- Holds a pair of guide rollers that grip a rail's head from both sides, near the end of a gantry's truck.
- Datum: the rail's middle line and top, at the rollers' line across it.
- The rail head is 50 mm wide. The rollers are 32 mm in diameter, 14 mm wide, and reach from 12 mm below the rail's top to 2 mm above it.
- Each roller's fixed flange bears upward at 2.6 mm. Above it stand an eccentric collar, 15 mm in diameter, 11 mm long and 0.5 mm off centre, and an M12 stud 24.8 mm long with a nut 10.8 mm high.
- The truck's walls are 268 mm apart; its end plate's inner face is 74 mm from the datum.
- Load: 3.4 kN sideways on a roller.
- 240 a year; half tie trucks that have no rollers.

The roller's own stud sets the thickness. At 12 mm the plate is just longer than the 11 mm collar, so the nut clamps plate and not collar, and 2 mm of stud still shows above the nut.

The holes are 15 mm, 40.98 mm either side of the rail's middle: half the head plus half a roller, less 0.02 mm of preload. They sit 0.5 mm off the rollers' line, toward the truck's end. With the eccentric pointing along the rail, each roller can then be turned 0.5 mm in or out.

The plate is S235, laser-cut, 268 mm wide, and runs from the end plate to 45 mm behind the rollers, so it is welded on three sides. The holes are reamed after welding.

The sideways load acts 13.6 mm below the plate's middle: 46 N m, or about 19 MPa beside a hole.

The model, in FreeCAD:

```python
"""Roller bridge. z = 0 is the plate's underside, 2.6 above the rail's top; +y points to the truck's end."""

import FreeCAD as App
import Part
from FreeCAD import Vector

RAIL_HEAD = 50
LEG_W = 280
LEG_T = 6
TRUCK_L = 1830
LEG_IN = LEG_W / 2 - LEG_T
ROLLER = (32, 14)
ROLLER_COLLAR, ECCENTRIC = (15, 11), 0.5
ROLLER_Y = 835
ROLLER_PRELOAD = 0.02
ROLLER_BRIDGE_Y = 790
ROLLER_BRIDGE_T = 12
ROLLER_X = (RAIL_HEAD + ROLLER[0]) / 2 - ROLLER_PRELOAD


def both(half):
    return (-half, half)


def block(x, y, z):
    """A box between two values on each axis."""
    return Part.makeBox(x[1] - x[0], y[1] - y[0], z[1] - z[0], Vector(x[0], y[0], z[0]))


bridge = block(both(LEG_IN), (ROLLER_BRIDGE_Y - ROLLER_Y, TRUCK_L / 2 - LEG_T - ROLLER_Y), (0, ROLLER_BRIDGE_T))
for x in both(ROLLER_X):
    bridge = bridge.cut(Part.makeCylinder(ROLLER_COLLAR[0] / 2, ROLLER_BRIDGE_T, Vector(x, ECCENTRIC, 0)))

result = bridge
Part.show(result)
```
